All the current of a spraying drone, 68.4 V with 510 A in hover and 1,300 A for seconds, meets in two copper bars that need an insulating, spray-tight enclosure. Datum is the middle of a flat metal lip that closes it from behind; the lip reaches 122 mm to each side, 29 mm down and 44 mm up, and is 2.5 mm thick.

The bars are 196 × 16 × 6 mm and lie level, 11 mm above and below the datum. Connectors stand on the front at 18, 54 and 90 mm to either side. From each, 12 mm copper posts reach in 7 mm past its flange, which sits on a gasket squeezed to 2 mm, and must meet the bars. M6 screws from behind hold them, with heads and washers 7.5 mm high. A foam sheet 3 mm thick, to be squeezed to 2 mm, seals the back. The bars get hot. Only 200 are made a year.

Heat and clamping rule out a soft plastic, and the volume rules out a mould. I mill the housing from phenolic laminate, which insulates and keeps its shape when warm.

Each bar has its own channel, with a 5 mm rib between plus and minus. The front wall is also 5 mm thick. With the 2 mm gasket that equals the posts' 7 mm, so the screws clamp copper on copper, and the housing feels only the foam. If the wall were thicker, the joint would squeeze plastic, loosen as it crept, and heat up. The twelve holes are 12.5 mm, to let the posts find the bars.

The channels are 17 mm deep. Behind a 6 mm bar 11 mm remains, enough for the screw heads and the foam. A 2 mm recess in the back sets how far the foam is squeezed. Round it runs a 10 mm thick flange with six M4 threads, which pull the housing onto the metal lip.

CAD program (FreeCAD, mm):

```python
"""Bus housing."""

import FreeCAD as App
import Part
from FreeCAD import Vector

GASKET_SET = 2
BUS_APART = 22
BUS_L = 196
BUS_W = 16
BUS_ARMS = (18, 54)
BUS_END = 90
HOUSING_SIZE, HOUSING_WALL, HOUSING_FLANGE, HOUSING_SCREWS, HOUSING_HOLE = (210, 51, 22), 5, 10, [(110, -20), (110, 20), (36, 32)], 12.5
BOTH = (1, -1)


def upright_edges(shape):
    return [e for e in shape.Edges if abs(e.tangentAt(e.FirstParameter).z) > 0.9]


def rounded_box(w, h, r, start, end, y=0):
    """A box centred on (0, y), with its upright edges rounded."""
    box = Part.makeBox(w, h, end - start, Vector(-w / 2, y - h / 2, start))
    return box.makeFillet(r, upright_edges(box))


BUS_PORTS = [side * x for x in (*BUS_ARMS, BUS_END) for side in BOTH]
BUS_ROWS = (-BUS_APART / 2, BUS_APART / 2)  # minus below, plus above
BUS_FLOOR = HOUSING_SIZE[2] - HOUSING_WALL


def make_bus_housing():
    """A channel for each bar, shut by the metal lip and a foam pad at z = 0; the connectors stand on its front."""
    w, h, d = HOUSING_SIZE
    end, top = HOUSING_SCREWS[0][0] + 6, HOUSING_SCREWS[-1][1] + 6
    bottom = -h / 2 - 2.5

    flange = Part.makeBox(2 * end, top - bottom, HOUSING_FLANGE, Vector(-end, bottom, 0))
    flange = flange.makeFillet(4, [e for e in upright_edges(flange) if e.CenterOfMass.y < 0])
    flange = flange.makeFillet(8, [e for e in upright_edges(flange) if e.CenterOfMass.y > 0])

    housing = flange.fuse(rounded_box(w, h, 6, HOUSING_FLANGE, d)).removeSplitter()
    housing = housing.cut(rounded_box(w, h, 6, 0, GASKET_SET))
    for row in BUS_ROWS:
        housing = housing.cut(rounded_box(BUS_L + 2, BUS_W + 1, 4.5, 0, BUS_FLOOR, row))
        for x in BUS_PORTS:
            housing = housing.cut(Part.makeCylinder(HOUSING_HOLE / 2, HOUSING_WALL, Vector(x, row, BUS_FLOOR)))
    for x, y in HOUSING_SCREWS:
        for side in BOTH:
            housing = housing.cut(Part.makeCylinder(4 / 2, HOUSING_FLANGE, Vector(side * x, y, 0)))
    return housing.removeSplitter()


result = make_bus_housing()
Part.show(result)
```
